Inside a robot's elbow, a hollow drive shaft spins at up to 3,750 rpm. Six lines for the wrist must run through it untouched.

- The guard for the lines turns with the forearm, 210° each way. Distances are along the shaft, forward from the elbow axis.
- Front: a bore of 26.1 mm in the forearm's neck, from 255 to 267 mm.
- Between: the drive shaft's bore, 28 mm.
- Rear: a ball bearing in the drive pulley, 25 mm bore and 4 wide, from -41 to -37 mm. The guard enters it from the front during assembly.
- The lines form a bundle 18 mm across, and a plastic edge bush protects them at the rear mouth.
- Load: its own weight and the lines' drag.
- Dry, some grease.
- 300 a year.

Between an 18 mm bundle and a 28 mm spinning bore there are 5 mm a side for wall and gaps. Drawn 6061 tube, 26 mm outside and 22 inside, leaves 1 mm to the shaft and room for the edge bush.

The tube is 309 mm long and bonded into the neck over 12 mm. That alone won't keep it centred: with 0.1 mm of play over 12 mm, the far end could lie 2.5 mm off and rub. So the rear end runs in the bearing.

Only that end needs a turned seat. A journal is turned to 24.99 mm over 8 mm, so that it slides into the inner ring when the forearm is pushed on, and a short cone leads back to full diameter. The tube passes 1 mm beyond the bearing, which leaves its mouth free for the bush. Both ends are chamfered in the same collet. The rest of the tube stays as drawn.

The part in OpenSCAD (millimetres):

```openscad
// Axis 4 cable tube.

$fn = 96;

LEAD_IN = 0.5;  // chamfer at every seat and spigot
SLIDE = 0.01;  // play of a bearing ring that slides
BEARING_6705_BORE = 25;
HUB_L = 8;
CHEEK_T = 1.5;
TRACK_W = 10;
PULLEY_L = HUB_L + 2 * CHEEK_T + TRACK_W;
ELBOW_REAR = -8;
PLATE_T = 12;
PLATE_X = ELBOW_REAR - PLATE_T;
PULLEY_END = PLATE_X - PULLEY_L;
TUBE4_OUTSIDE = 26;
TUBE4_INSIDE = 22;
TUBE4_REAR = PULLEY_END - 1;  // rear end, which runs in a bearing in the pulley
TUBE4_REAR_MOUTH = 0.3;  // chamfer of the bore at the rear end
NECK_FLOOR = 267;

TUBE4_JOURNAL_D = BEARING_6705_BORE - SLIDE;
TUBE4_JOURNAL_END = TUBE4_REAR + 8;

// A profile of (r, z) to revolve about z.
module half_section() {
    journal_r = TUBE4_JOURNAL_D / 2;
    outer_r = TUBE4_OUTSIDE / 2;
    inner_r = TUBE4_INSIDE / 2;

    polygon([
        // journal
        [journal_r - LEAD_IN, TUBE4_REAR],
        [journal_r, TUBE4_REAR + LEAD_IN],
        [journal_r, TUBE4_JOURNAL_END],
        // outside
        [outer_r, TUBE4_JOURNAL_END + 1],
        [outer_r, NECK_FLOOR - LEAD_IN],
        [outer_r - LEAD_IN, NECK_FLOOR],
        // bore
        [inner_r + LEAD_IN, NECK_FLOOR],
        [inner_r, NECK_FLOOR - LEAD_IN],
        [inner_r, TUBE4_REAR + TUBE4_REAR_MOUTH],
        [inner_r + TUBE4_REAR_MOUTH, TUBE4_REAR]
    ]);
}

module cable_tube_4() {
    rotate_extrude() half_section();
}

cable_tube_4();
```
